Where a drone's outer wing plugs in, its spar slides in a carbon sleeve, and this rib passes the load from the sleeve's inner end to the two carbon spars of the centre wing. Take the main spar's axis as datum, x forward and z up. The main spar is 20 mm in diameter. The rear spar, 14 mm, lies at x -130, z -7.5, and the sleeve, 18 mm, at x -65, z -4.5.

In a 3 g gust the sleeve presses down with 360 N. One 7.5 mm cable bundle crosses near x -33, z -1.5; another, with two 4 mm leads, crosses near x -99, z -4.5. The wing's underside is at z -18.6. The inner face of its upper skin is at z 17.5 over the datum and falls to 0.4 at x -142. The rib goes in from below, through a slot in the nylon wing, 2.3 mm wide and open from x -142.3 to 16.3. The slot's walls pass the cables through ovals of 24.4 x 9.4 and 32.4 x 9.4 mm, which keep them off the rib's edges. The wing can be damp inside. Forty a year.

The sleeve lies midway between the spars, so each takes 180 N. For a strong thin plate I cut the rib by laser from 2 mm 6061-T6 sheet. It is anodised all over, because bare aluminium corrodes against carbon in the damp.

The rib fills the wing's height, 158 mm long and about 35 mm at its tallest. Its top follows the skin with 0.6 mm to spare. The three tube holes are 0.3 mm over size, for glue.

Two oval ways, 26 x 11 and 34 x 11 mm, pass the cables. Under the longer one 8.6 mm of metal remains. If that strip alone carried 180 N, it would bend at 180 x 17 / 24.7 = 124 MPa, against a yield of about 276 MPa. Only about 2.4 mm of metal lies over the rear spar, so the glue round that tube must carry the load. The piece is flat and symmetric through its thickness, so one shape serves both wings.

The part in build123d (millimetres):

```python
"""Inner joiner rib, drawn flat: its y is the brief's z. The main spar's axis is at x 50, y 358."""

import math
from bisect import bisect
from build123d import *

CUT = Mode.SUBTRACT
ALONG_Y = Rot(-90, 0, 0)
WING_SKIN = 0.9
BOND = 0.3
WING = [(0, 206, -200, 343, 333, 8), (60, 203, -194, 346, 335, 9), (100, 190, -182, 349, 337, 10.3), (140, 175, -174, 350, 338, 11),
        (250, 151, -170, 351, 339, 11.6), (400, 130, -170, 352, 339, 12), (450, 125, -170, 353, 340, 12), (700, 100, -168, 358, 351, 11.5),
        (850, 71, -166, 361, 357, 11.3), (1030, 13, -163, 367, 367, 11), (1130, -36, -161, 372, 374, 10.5), (1200, -85, -160, 378, 380, 10),
        (1240, -124, -161, 382, 383, 10), (1250, -143, -163, 383, 383.5, 10)]  # 4 degrees of washout outside the booms, so the tips stall last
CAMBER, CAMBER_AT, TRAILING_EDGE = 0.035, 0.4, 1.0  # four-digit section
JOINT_Y = 450
SPARS = [(50, 358, 20), (-80, 350.5, 14)]
DIHEDRAL = 1.5
OUTER_SPAR = Pos(-15, JOINT_Y, 357) * Rot(DIHEDRAL, 0, 0) * ALONG_Y
OUTER_SPAR_D = 16
SLEEVE_WALL = 1
JOINERS_Y, JOINER_T, JOINER_X = (318, 428), 2, (-92, -48, -15, 18, 50, 66)  # two metal ribs tie the spar's sleeve to both centre spars
JOINER_WAYS, JOINER_WAY_H = [(17, 356.5, 26), (-49, 353.5, 34)], 11  # x, z and length of their cable ways


def blend(table, at):
    """The table's row at any place, on curves that pass through its rows and never overshoot them."""
    rates = [[(v - u) / (b[0] - a[0]) for u, v in zip(a, b)] for a, b in zip(table, table[1:])]
    slopes = [rates[0], *([2 * p * q / (p + q) if p * q > 0 else 0 for p, q in zip(a, b)] for a, b in zip(rates, rates[1:])), rates[-1]]
    k = min(max(bisect([row[0] for row in table], at) - 1, 0), len(table) - 2)
    h = table[k + 1][0] - table[k][0]
    t = (at - table[k][0]) / h
    return [(1 + 2 * t) * (1 - t) ** 2 * a + t * (1 - t) ** 2 * h * p + t * t * (3 - 2 * t) * b + t * t * (t - 1) * h * q
            for a, b, p, q in zip(table[k], table[k + 1], slopes[k], slopes[k + 1])]


def foil(station, u, camber=CAMBER):
    """x, height of the mean line and half thickness at the share u of the chord."""
    _, nose, tail, nose_z, tail_z, thick = station
    chord = nose - tail
    rise = camber * (1 - ((u - CAMBER_AT) / (CAMBER_AT if u < CAMBER_AT else 1 - CAMBER_AT)) ** 2)
    half = thick / 20 * (0.2969 * math.sqrt(u) - 0.126 * u - 0.3516 * u ** 2 + 0.2843 * u ** 3 - 0.1036 * u ** 4)
    return nose - u * chord, nose_z + u * (tail_z - nose_z) + chord * rise, chord * half + u * TRAILING_EDGE / 2


def wing_at(x, y):
    """Height of the wing's mean line and its half thickness there."""
    station = blend(WING, abs(y))
    return foil(station, (station[1] - x) / (station[1] - station[2]))[1:]


def joiner_outline(y, play=0):
    """A joiner rib's edge, flush with the wing's underside and just under its upper skin; with play, its slot."""
    xs = [JOINER_X[0] - play, *JOINER_X[1:-1], JOINER_X[-1] + play]
    sections = [wing_at(x, y) for x in JOINER_X]
    low = round(max(mean - half for mean, half in sections), 1) - 10 * play
    with BuildSketch() as outline:
        Polygon((xs[0], low), (xs[-1], low), *[(x, round(mean + half - WING_SKIN - 2 * BOND, 1) + play) for x, (mean, half) in zip(xs, sections)][::-1], align=None)
    return outline.sketch


def joiner_ways(lip=0):
    """The rib's cable ways; with a lip, the smaller ones in the slot's nylon walls, which keep the leads off the metal's edge."""
    with BuildSketch() as ways:
        for x, z, length in JOINER_WAYS:
            with Locations((x, z)):
                SlotOverall(length - 2 * lip, JOINER_WAY_H - 2 * lip)
    return ways.sketch


y = JOINERS_Y[0]

sleeve = OUTER_SPAR.position.X, round(OUTER_SPAR.position.Z - (JOINT_Y - y) * math.tan(math.radians(DIHEDRAL)), 2), OUTER_SPAR_D + 2 * SLEEVE_WALL
with BuildPart() as rib:
    with BuildSketch():
        add(joiner_outline(y))
        add(joiner_ways(), mode=CUT)
        for x, z, d in (*SPARS, sleeve):
            with Locations((x, z)):
                Circle((d + BOND) / 2, mode=CUT)
    extrude(amount=JOINER_T / 2, both=True)

result = rib.part
```
